People grab this to pull or steer a cargo robot by hand, from either side of its mast.

- Datum: the mast's flat back face, on the centre line at grip height.
- Mast: 160 mm wide, 50 mm deep, with an 11 mm panel on its front.
- A stop button on the front is centred 41 mm above the datum and reaches 88.5 mm forward of it. It must stay free to hit.
- Seat: a steel saddle on the back face, 110 × 20 × 3 mm.
- Three M6 screws pass through at x −40, 0 and 40, each in a 10 mm steel sleeve.
- A plastic plug closes each end of the tube; its cap stands 2 mm out.
- Load: 300 N backward or downward on one side, at its outermost point.
- Room: 500 mm wide, 150 mm forward of the datum.
- Indoor use, many hands a day; 1,000 a year.

One 22 × 2 mm steel tube serves both hands: a straight behind the mast, a half turn of 68 mm radius on each side, and short ends in front. Tube bending makes the whole shape in one piece, S235 welds to the saddle, and powder coating covers both. A 22 mm grip suits the hand, with 98 mm between tube and mast for the fingers.

The weakest section is the outer screw hole, 149 mm from the load. There 300 N makes 44.7 N m. The 10.2 mm sleeve holes take metal from just where a backward pull stresses it, leaving about 250 mm³ of section modulus, so the tube alone sees about 180 MPa. That is below the 235 MPa yield, and the welded saddle helps.

The ends stop 59 mm either side of centre and their plugs stand 2 mm out, which leaves 114 mm open in front. They also lie 16 mm lower than the stop button's head. Overall it is 400 mm wide.

The part in FreeCAD (millimetres):

```python
"""Handle. One tube bent to a C; its origin is the middle of the straight behind the mast."""

import FreeCAD as App
import Part
from FreeCAD import Vector

HANDLE_D = 22
HANDLE_WALL = 2
HANDLE_R = 68
HANDLE_HALF = 121
HANDLE_END = 59
HANDLE_SCREWS = (-40, 0, 40)
SLEEVE_D = 10
FRONT = Vector(0, -1, 0)


def bent_rod(d):
    """A solid rod of diameter d along the C."""
    right = Vector(1, 0, 0)
    up = Vector(0, 0, 1)
    end = HANDLE_HALF - HANDLE_END
    straight = Part.makeCylinder(d / 2, 2 * HANDLE_HALF, Vector(-HANDLE_HALF, 0, 0), right)
    parts = [
        Part.makeCylinder(d / 2, end, Vector(-HANDLE_HALF, -2 * HANDLE_R, 0), right),
        Part.makeCylinder(d / 2, end, Vector(HANDLE_END, -2 * HANDLE_R, 0), right),
    ]
    # half a torus for each bend, turned to face outwards
    for x, turn in ((-HANDLE_HALF, 90), (HANDLE_HALF, -90)):
        centre = Vector(x, -HANDLE_R, 0)
        bend = Part.makeTorus(HANDLE_R, d / 2, centre, up, 0, 360, 180)
        parts.append(bend.rotated(centre, up, turn))
    return straight.multiFuse(parts).removeSplitter()


def bore(holes):
    """The drills for a list of holes: (point on the face, direction, diameter, depth)."""
    return [Part.makeCylinder(d / 2, depth + 0.5, at - way * 0.5, way) for at, way, d, depth in holes]


HANDLE_HOLES = [(Vector(x, HANDLE_D / 2, 0), FRONT, SLEEVE_D + 0.2, HANDLE_D + 1) for x in HANDLE_SCREWS]

handle = bent_rod(HANDLE_D).cut(bent_rod(HANDLE_D - 2 * HANDLE_WALL))
for drill in bore(HANDLE_HOLES):
    handle = handle.cut(drill)

result = handle
Part.show(result)
```
